A tube behind a robot's elbow carries the welding lead clear of the moving arm. Two of these pieces hold the tube on the elbow's flat cover, 32 mm apart.

- Tube: aluminium, 25 mm outside diameter, 3 mm wall, axis 20 mm above the cover.
- M6 screws from above, 28 mm to each side of the tube's axis. The outer one passes through the cover into the housing; the inner one ends in the cover's own thread.
- Load: about 20 N on the tube, 384 mm behind the rear piece, in any direction across it.
- The tube must not turn or slide, yet it must be possible to set it lengthwise.
- Spatter and dust.
- Quantity: 2,000 a year.

Over a spacing of 32 mm, 20 N at 384 mm becomes 240 N on the front saddle and 260 N on the rear one. The saddle must also squeeze the tube, and it should do so with the screws that are there anyway.

It is therefore a profile cut by laser from 12 mm S235 plate and stood on edge. One cut makes the 25 mm hole, the outline and a 3 mm slit. The slit runs from the hole to the outer end, across the outer screw. That screw pinches the tube and holds the saddle down at once; loosened, it lets the tube slide.

The outer screw must not be tightened as M6 usually is. The ear above the slit is 7 mm high and 12 mm wide, and the screw pulls on it 11 mm from its root: it yields at 98 mm³ x 235 MPa / 11 mm = 2.1 kN, and the usual 10 N m gives about 8 kN. The assembly drawing therefore calls for 1.5 N m and thread locker on this screw. That gives about 1.25 kN, still well above the 260 N on the saddle. The model below carries the same note, beside the screw holes.

The block is 70 mm long, 24 mm high at the screws and 37.5 mm at the tube, with 5 mm of steel over the tube and 7.5 mm under it. Only the two 6.6 mm screw holes are drilled, down through the plate's edge, with 2.7 mm of steel left on each side.

The part in OpenSCAD (millimetres):

```openscad
// Bar saddle, drawn flat as it is cut: y is the height above the cover, x = 0 the tube's axis, -x the outer side, and z runs along the tube.

$fn = 96;
eps = 0.01;

TAIL_Y = -45;
TAIL_UP = 20;
TAIL_D = 25;
CLEARANCE = 6.6; // M6

SADDLE_SPOT_Y = -73;
SADDLE_REACH = TAIL_Y - SADDLE_SPOT_Y;
SADDLE_EAR = 24;
SADDLE_THICK = 12;

r = TAIL_D / 2;
half = SADDLE_REACH + 7;

module oblong(a0, a1, b0, b1, radius) {
    translate([a0, b0])
        offset(r = radius)
            offset(delta = -radius)
                square([a1 - a0, b1 - b0]);
}

module disc(a, b, radius) {
    translate([a, b])
        circle(r = radius);
}

module outline() {
    difference() {
        union() {
            disc(0, TAIL_UP, r + 5);
            oblong(-half, half, 0, SADDLE_EAR, 2);
        }
        disc(0, TAIL_UP, r);
        oblong(-half - 2, 0, 14, 17, 1);
    }
}

// the outer screw: 1.5 N m and thread locker, as the usual 10 N m would bend the ear above the slit
module screws() {
    for (x = [-SADDLE_REACH, SADDLE_REACH])
        translate([x, -eps, SADDLE_THICK / 2])
            rotate([-90, 0, 0])
                cylinder(d = CLEARANCE, h = SADDLE_EAR + 2 * eps);
}

difference() {
    linear_extrude(height = SADDLE_THICK)
        outline();
    screws();
}
```
